- Dust must not fall back out of a robot vacuum's bin when the fan stops or the owner lifts the bin out. This part closes the inlet from inside.
- Inlet: 48 mm wide and 14 mm high, in a nearly upright wall of clear PC that leans by 0.5°.
- Datum: the inlet's lower edge. The bin's floor is 6.8 mm below it, and the wall is free to 30 mm above it.
- Air flows inward; the fan can pull 20 kPa. The inlet must open almost fully, and close with no air flowing.
- Fine dust, hair, some damp; opened and closed at every start.
- 50,000 a year.

A hinge would clog with hair, so the flap is its own hinge: a sheet of EPDM 0.5 mm thick, glued along its top 3 mm. It weighs under 1 g, and the fan's air lifts it easily. When the air stops, it hangs back against the wall.

It measures 54 × 22 mm. That covers the inlet by 3 mm at each side and 2 mm below, enough for the sheet to rest on the wall all round. Above the inlet there are 6 mm, half for the glue and half left free to bend. The lower edge stays 4.8 mm off the floor, so it can swing over some dust.

The corners are rounded to 1.5 mm. A flat outline in thin rubber is cut from the roll with a steel-rule die, which costs far less than a rubber mould.

The model, in build123d:

```python
"""Inlet flap. Glued along its top edge inside the bin; the air lifts it, and it falls shut over the inlet when the fan stops.

Drawn flat: the glued top edge lies on y = 0, which is 20 mm above the inlet's lower edge; y runs down the wall, and z into the bin.
"""

from build123d import *

DRAFT = 1
THROAT_W = 48
THROAT_Z0 = 30
THROAT_Z1 = 44
INLET_FLAP_W, INLET_FLAP_H, INLET_FLAP_T = THROAT_W + 6, THROAT_Z1 - THROAT_Z0 + 8, 0.5


def polygon(points, r=0):
    """A polygon, with one corner radius or one for each corner."""
    with BuildSketch() as s:
        Polygon(*points, align=None)
        for point, radius in zip(points, r if isinstance(r, list) else [r] * len(points)):
            if radius:
                fillet(s.vertices().sort_by_distance((*point, 0))[0], radius)
    return s.sketch


def rect(x0, x1, y0, y1, r=0):
    (x0, x1), (y0, y1) = sorted((x0, x1)), sorted((y0, y1))
    return polygon([(x0, y0), (x1, y0), (x1, y1), (x0, y1)], r)


SKETCH_PLANES = {"X": (Plane.YZ, 1), "Y": (Plane.XZ, -1), "Z": (Plane.XY, 1)}


def prism(outline, start, end, draft=DRAFT, axis="Z"):
    """An extrusion along an axis that has the outline at start and narrows toward end by the draft."""
    plane, sign = SKETCH_PLANES[axis]
    plane = plane.offset(sign * start)
    run, solids = plane.z_dir * sign * (end - start), []
    for face in outline.faces():
        solid = Solid.extrude(plane * face, run)
        if draft:
            walls = [f for f in solid.faces() if abs(f.normal_at().dot(plane.z_dir)) < 0.5]
            solid = solid.draft(walls, Plane(plane.origin, z_dir=run), draft)
        solids.append(solid)
    return solids


def pad(outline, start, end, draft=DRAFT, axis="Z"):
    add(prism(outline, start, end, draft, axis))


with BuildPart() as p:
    pad(rect(-INLET_FLAP_W / 2, INLET_FLAP_W / 2, 0, INLET_FLAP_H, 1.5), 0, INLET_FLAP_T, 0)

result = p.part
```
